The output of an exoskeleton joint turns on a slim bearing, and a magnetic ring beside it reports the angle. One part should hold the bearing in and centre the magnetic ring on it. Heights are from the output's flat face, toward the motor.

- Bearing: outer ring 106 mm across, about 4 mm thick radially; it stands 0.75 mm out of the face. It must be gripped firmly, without play.
- Twelve M3 threads in the face on a 114 mm circle, every 30 degrees from 15.
- A plastic web 2 mm thick lies at 2.5 to 4.5 mm. It has six openings, 9 mm wide, between radii of 58 and 63.5 mm, every 60 degrees from 30. Four of the screws hold it; the heads of the other eight pass through it.
- Magnetic ring: bore 122, outside 130, 3 mm thick, glued on beyond the web with its near face at 4.7 mm. It must run true to the bearing.
- Joint torque doesn't pass through this part, only axial and tilting loads on the bearing.
- 240 a year.

Running true matters most, and no fit of this part can be trusted with it. A recess of 106.04 mm, 0.6 deep, passes over the bearing with 0.02 mm of play on the radius, but can't be relied on to centre the ring. The corners of such a bearing are chamfered by 0.5 mm or more, which leaves the recess at most 0.1 mm of its outside to sit on. The ring may then lie off centre by the play of its screws in their 3.4 mm holes, 0.2 mm.

So this part carries the magnetic ring, but doesn't centre it by itself as the brief asks. Once all twelve screws are tight, the magnetic ring is set true with a dial gauge, by turning the output on its bearing, before the glue sets. Six posts, turned down to 121.3 mm across their tips, leave it 0.35 mm of play on the radius for this. The posts spread by about 0.11 mm on the radius when the screws are tightened, so over posts with a close fit of 0.02 mm the magnetic ring wouldn't go on. Spread and screws' play together take 0.31 mm, which the 0.35 mm covers.

The recess is shallower than the 0.75 mm by which the bearing stands out. The ring therefore lands on the bearing first, 0.15 mm clear of the output's face. But the screws pull 4.5 mm outside the bearing's edge, and some 40 N on each is enough to tip the thin ring until it meets the rim of that face, at a radius of 60.5 mm. It then leans by 0.15 in 8 mm, which is what spreads the posts, whose ends lie 5.7 mm from the ring's middle. The lean also carries their step 0.16 mm toward the output. The step is therefore cut at 4.86 mm, to seat the magnetic ring at 4.7; cut at 4.7, it would seat it at 4.54. The bearing still takes about 44% of the pull of all twelve screws, four of them through the web, and is held without play. The lip that does so overlaps it by 2 mm and is 1.75 thick, in 7075-T6.

The posts are 8 mm wide, to pass the web's openings with 0.5 mm on each side. Beyond their step they reach 2.1 mm into the magnetic ring's bore, leaving their ends below its far face. Posts on a thin ring suit milling from plate, with recess and steps cut in the same machine. Tumbling takes off the burrs.

The model, in CadQuery:

```python
"""Clamp ring. It clamps the output bearing, and its stepped posts carry the magnetic ring.

Z points away from the motor, against the brief's heights; the output's face lies at RING_Z.
"""

import cadquery as cq

CLEAR = {2: 2.4, 3: 3.4, 4: 4.5, 5: 5.5, 6: 6.6, 8: 9}  # ISO 273 clearance holes

RING_Z = 45.5
ROLLER_Z = 44.75
RING_D = 106
NIP = 0.15  # the ring is cut so far short of the output's face, so that it lands on the bearing first
CLAMP_RING_Z = 43
DISH_HOLES = (57, 15, 360, 12)  # radius, first angle, sweep, count
CODE_RING, CODE_Z, CODE_POSTS, CODE_POST_W = (122, 130, 3), 37.8, (30, 360, 6), 8
CODE_R = sum(CODE_RING[:2]) / 4
CODE_POST_D = 121.3  # across the posts' tips: room for their spread, and to set the magnetic ring true
CODE_POST_LEAN = 0.16  # the tightened screws carry the posts' step so far toward the output

shoulder = CODE_Z + CODE_RING[2] - CODE_POST_LEAN
post_r0, post_r1 = 58.5, CODE_R + 1

posts = (
    cq.Workplane("XY", origin=(0, 0, CODE_Z + 0.7))
    .polarArray((post_r0 + post_r1) / 2, *CODE_POSTS)
    .rect(post_r1 - post_r0, CODE_POST_W)
    .extrude(CLAMP_RING_Z - CODE_Z - 0.7)
)
stepped = (
    cq.Workplane("XZ")
    .polyline([
        (0, CODE_Z),
        (CODE_POST_D / 2, CODE_Z),
        (CODE_POST_D / 2, shoulder),
        (CODE_R, shoulder),
        (CODE_R, CLAMP_RING_Z),
        (0, CLAMP_RING_Z),
    ])
    .close()
    .revolve(360, (0, 0, 0), (0, 1, 0))
)
ring = (
    cq.Workplane("XY", origin=(0, 0, CLAMP_RING_Z))
    .circle(CODE_R)
    .circle((RING_D - 4) / 2)
    .extrude(RING_Z - NIP - CLAMP_RING_Z)
)
bearing_seat = (
    cq.Workplane("XY", origin=(0, 0, ROLLER_Z))
    .circle((RING_D + 0.04) / 2)
    .extrude(RING_Z - ROLLER_Z)
)
screw_holes = cq.Workplane("XY").polarArray(*DISH_HOLES).circle(CLEAR[3] / 2).extrude(RING_Z)

clamp = ring.union(posts.intersect(stepped)).cut(bearing_seat).cut(screw_holes)

result = clamp
```
